- Mounts one front lens of folding field glasses, with at least 25 mm clear.
- Datum: the front face of the carrying plate.
- The plate is 2.5 mm thick, with an M33 x 0.5 hole in a ring 36.5 mm outside. The cell is screwed in from the front with the fingers.
- Lens: glass, 30 mm diameter, 1.5 mm thick at the edge, both faces bulging to a 92.5 mm radius.
- When folded, a curved wire passes behind the plate. From 2.5 mm behind the datum, only a 16.7 mm radius about the lens axis is free. Other parts begin 5.9 mm behind.
- In front, 2 mm is free.
- The lens is wiped with a cloth; stray light should be kept down.
- Yearly need: 1,000.

Glass and thread nearly fill the space: a 30 mm lens inside an M33 thread leaves 1.5 mm for bore play and wall. I turn the cell from C260 tube, which wastes little and is soft enough to burnish.

The lens goes in from behind, with 0.05 mm around it, and its curved front rests on the inner edge of a ledge 29 mm across. That edge is the clear aperture. A 0.4 mm lip is rolled over the back rim, covering 0.5 mm. The front is then solid metal where the cloth rubs, with a 1.5 mm bevel leading down to the glass.

The thread is 1.4 mm long, between a relief and an end chamfer. The chamfer narrows the cell to 16.15 mm radius, so the folded wire passes outside it.

A flange 36 mm across and 1 mm thick seats on the plate's ring; its edge is knurled for the fingers. Blackening keeps reflections down.

CAD program (FreeCAD, mm):

```python
"""Objective cell."""

from math import sqrt

import FreeCAD as App
import Part
from FreeCAD import Vector

PLATE = 2.5
OBJECTIVE_THREAD = 33
BREAK = 0.15  # on turned edges
OBJECTIVE_LENS, OBJECTIVE_EDGE, OBJECTIVE_CURVE = 30, 1.5, 92.5
LENS_PLAY, LIP, LIP_OVER = 0.05, 0.4, 0.5
RELIEF_W, RELIEF = 1.1, 0.35
SPIGOT = PLATE + RELIEF  # its chamfer stands beyond the ring
FLANGE_D, FLANGE_T, APERTURE = 36, 1, 29
MOUTH = 1.5  # bevel in front of the objective
KNURLS, KNURL = 180, 0.15
OBJECTIVE_RIM = -SPIGOT

ORIGIN, AXIS = Vector(0, 0, 0), Vector(0, 0, 1)


def sag(curve, radius):
    return curve - sqrt(curve**2 - radius**2)


def lip_section(lens, rim, way, slope=0):
    """The lip as burnished over a lens whose rim lies at z = rim; way is the side of the glass that it covers."""
    inner, wall = lens / 2 - LIP_OVER, lens / 2 + LENS_PLAY + LIP
    start, end = Vector(wall, 0, rim), Vector(wall - LIP, 0, rim + way * LIP)
    middle = Vector(wall - LIP + LIP / sqrt(2), 0, rim + way * LIP / sqrt(2))
    lines = Part.makePolygon([
        start,
        Vector(lens / 2, 0, rim),
        Vector(inner, 0, rim + way * slope),
        Vector(inner, 0, rim + way * LIP),
        end,
    ])
    arc = Part.Arc(end, middle, start).toShape()
    return Part.Face(Part.Wire(lines.Edges + [arc]))


def knurl(diameter):
    """The furrows of a straight knurl."""
    r = diameter / 2
    corners = [Vector(r + KNURL, 0, 0), Vector(r, KNURL, 0), Vector(r - KNURL, 0, 0), Vector(r, -KNURL, 0)]
    furrow = Part.Face(Part.makePolygon(corners + corners[:1])).extrude(Vector(0, 0, FLANGE_T))
    return Part.makeCompound([furrow.rotated(ORIGIN, AXIS, (2 * i + 1) * 180 / KNURLS) for i in range(KNURLS)])


def objective_ledge():
    """Height of the ledge whose inner edge the objective's curved face rests on."""
    return OBJECTIVE_RIM + OBJECTIVE_EDGE + sag(OBJECTIVE_CURVE, OBJECTIVE_LENS / 2) - sag(OBJECTIVE_CURVE, APERTURE / 2)


bore, thread, rim = OBJECTIVE_LENS / 2 + LENS_PLAY, OBJECTIVE_THREAD / 2, FLANGE_D / 2
slope = sag(OBJECTIVE_CURVE, OBJECTIVE_LENS / 2) - sag(OBJECTIVE_CURVE, OBJECTIVE_LENS / 2 - LIP_OVER)
lip = lip_section(OBJECTIVE_LENS, OBJECTIVE_RIM, -1, slope).revolve(ORIGIN, AXIS, 360)
furrows = knurl(FLANGE_D)
profile = [
    Vector(x, 0, z)
    for x, z in [
        (bore, OBJECTIVE_RIM), (thread - RELIEF, -SPIGOT), (thread, -PLATE), (thread, -RELIEF_W),
        (thread - RELIEF, -RELIEF_W), (thread - RELIEF, 0),
        (rim - BREAK, 0), (rim, BREAK), (rim, FLANGE_T - BREAK), (rim - BREAK, FLANGE_T),
        (APERTURE / 2 + MOUTH, FLANGE_T), (APERTURE / 2, FLANGE_T - MOUTH),
        (APERTURE / 2, objective_ledge()), (bore, objective_ledge()),
    ]
]
cell = Part.Face(Part.makePolygon(profile + profile[:1])).revolve(ORIGIN, AXIS, 360).fuse(lip)
cell = cell.rotated(ORIGIN, AXIS, 180 / KNURLS)  # the seam falls in a furrow
cell = cell.cut(furrows)

result = cell
Part.show(result)
```
